Between fights a combat robot's batteries come out through an opening in its top deck. Design the cover for it.

Datum: the opening's front inner corner; (back along the deck, outward), mm.
- The opening is 218 mm long. It is open at the robot's side, where the deck's edge runs in a straight line from (0, 163.5) to (218, 173).
- The deck around it is 5 mm thick, and the cover must lie flush, with no lip for an opponent to catch.
- Underneath, a metal plate's edge lies between 8 and 16 outward, with M4 threads at (66, 12) and (191, 12).
- A rail's flange has M5 nuts at (15, 147.9), (109.5, 152) and (204, 156.2).
- The cover must let a 2.4 GHz radio through.
- A 54 kg robot may end up lying on it.
- It may warm up by 30 K.

One a year.

Flush with a 5 mm deck means 5 mm sheet, and the radio rules out metal, so it is polycarbonate. The two rows of fixings are 140 mm apart. With 540 N in the middle of a 100 mm wide strip, the stress is 18.9 N·m / 417 mm³ = 45 MPa, against a yield of about 60.

The cover is 1 mm smaller than the opening on its three closed sides, which makes it 216 mm long. Warmed by 30 K it grows about 0.4 mm, so it can't jam. Its outer edge follows the deck's, so the side stays one line.

All five fixings given are used, and no more, to keep a battery change short. Their holes are 6.2 mm for M5 and 5.2 mm for M4. That leaves the sheet room to grow without pressing on a screw, where polycarbonate would start to crack.

The router drills the holes and cuts the outline, with 4 mm corners.

CAD program (CadQuery, mm):

```python
"""Hatch. Five screws free it; the battery box under it has a lid of its own.

x runs back along the deck from above the axis of the robot's disc, y inward to the robot's middle and on; z = 0 is the underside.
The opening's front inner corner, the brief's datum, lies at (264, -30), and outward is -y.
"""

import math
import cadquery as cq


def sin(a):
    return math.sin(math.radians(a))


def cos(a):
    return math.cos(math.radians(a))


def tan(a):
    return math.tan(math.radians(a))


LOOSE = {4: 5.2, 5: 6.2}  # clearance holes in polycarbonate, which grows when warm, and in welded pieces
TOP, APEX = 252, 705  # the deck's outer face stands this high over the disc's axis, and meets the other deck's this far back
SLOPE = math.degrees(math.atan2(TOP, APEX))
RIDGE, LEAN, TAPER = 305, 26.5, 7.5  # a flank's half width at the front, its lean and its run-in
PANEL = 5
SHEET = 3
SHEET_R = 4  # inside radius of the rails and brackets
TAIL_U = 553
SUPPORT_Y = 38
SUPPORT_T = 8
EDGE_SCREWS = (205, 330, 455)
HATCH_S, HATCH_Y, HATCH_GAP = (264, 482), 30, 1  # in the top deck, over the packs
WELL_U = 137
FLANGE_HOLE = 12
FLANGE_SCREWS = [170 + 89 * k for k in range(5)]


def roof(u, depth=PANEL):
    """The height at u of the plane that lies this deep under the deck's outer face."""
    return TOP - u * tan(SLOPE) - depth / cos(SLOPE)


DECK = cq.Plane((0, 0, TOP), (cos(SLOPE), 0, -sin(SLOPE)), (sin(SLOPE), 0, cos(SLOPE)))
FACET = cq.Plane((0, -RIDGE, 0), (cos(TAPER), sin(TAPER), 0), (tan(TAPER), -1, tan(LEAN)))  # the rail's outer face


def flank(u, w):
    """The point at u, w on the rail's face."""
    return cq.Vector(u, -RIDGE + u * tan(TAPER) + w * tan(LEAN), w)


def seen(plane, points):
    """Points as they lie in a plane's own x and y."""
    return [(p.x, p.y) for p in (plane.toLocalCoords(q) for q in points)]


def folded(base, angle, t, r):
    """The plane of a bent sheet's second leg; the base leg ends at x = 0."""
    reach = r + t
    start = base.toWorldCoords((reach * sin(angle), 0, reach * (1 - cos(angle))))
    return cq.Plane(start, base.xDir * cos(angle) + base.zDir * sin(angle), base.zDir * cos(angle) - base.xDir * sin(angle))


def crease(corner, first, second, t, r):
    """The base plane and angle of a sheet bent round a corner of the body; first, second: its faces' outward normals."""
    angle = math.degrees(first.getAngle(second))
    x = (second - first * second.dot(first)).normalized()
    return cq.Plane(corner - x * ((r + t) * tan(angle / 2)), x, first * -1), angle


RAIL, RAIL_FOLD = crease(flank(0, roof(0)), FACET.zDir, DECK.zDir, SHEET, SHEET_R)
FLANGE = folded(RAIL, RAIL_FOLD, SHEET, SHEET_R)


def along_rail(u):
    """Where u lies along the rail's bend."""
    return (u - RAIL.origin.x) / RAIL.yDir.x


FLANGE_HOLES = [(FLANGE_HOLE, along_rail(u)) for u in FLANGE_SCREWS]
DECK_M5 = seen(DECK, [FLANGE.toWorldCoords((x, y, 0)) for x, y in FLANGE_HOLES])
DECK_M4 = [(s, -SUPPORT_Y - SUPPORT_T / 2) for s in EDGE_SCREWS]

DECK_SIDE = seen(DECK, [flank(u, roof(u)) for u in (WELL_U, TAIL_U - 3)])


def hatch_outline(gap):
    """From the deck's left edge round to it again."""
    (s0, y0), (s1, y1) = DECK_SIDE
    front, back = [(s, y0 + (y1 - y0) * (s - s0) / (s1 - s0)) for s in (HATCH_S[0] + gap, HATCH_S[1] - gap)]
    return [front, (front[0], -HATCH_Y - gap), (back[0], -HATCH_Y - gap), back]


def in_hatch(spots):
    return [(s, y) for s, y in spots if HATCH_S[0] < s < HATCH_S[1] and y < -HATCH_Y]


hatch = (
    cq.Workplane("XY")
    .polyline(hatch_outline(HATCH_GAP))
    .close()
    .extrude(PANEL)
    .edges("|Z")
    .fillet(4)
)
screws = (
    cq.Workplane("XY")
    .pushPoints(in_hatch(DECK_M5))
    .circle(LOOSE[5] / 2)
    .extrude(PANEL)
    .pushPoints(in_hatch(DECK_M4))
    .circle(LOOSE[4] / 2)
    .extrude(PANEL)
)

result = hatch.cut(screws)
```
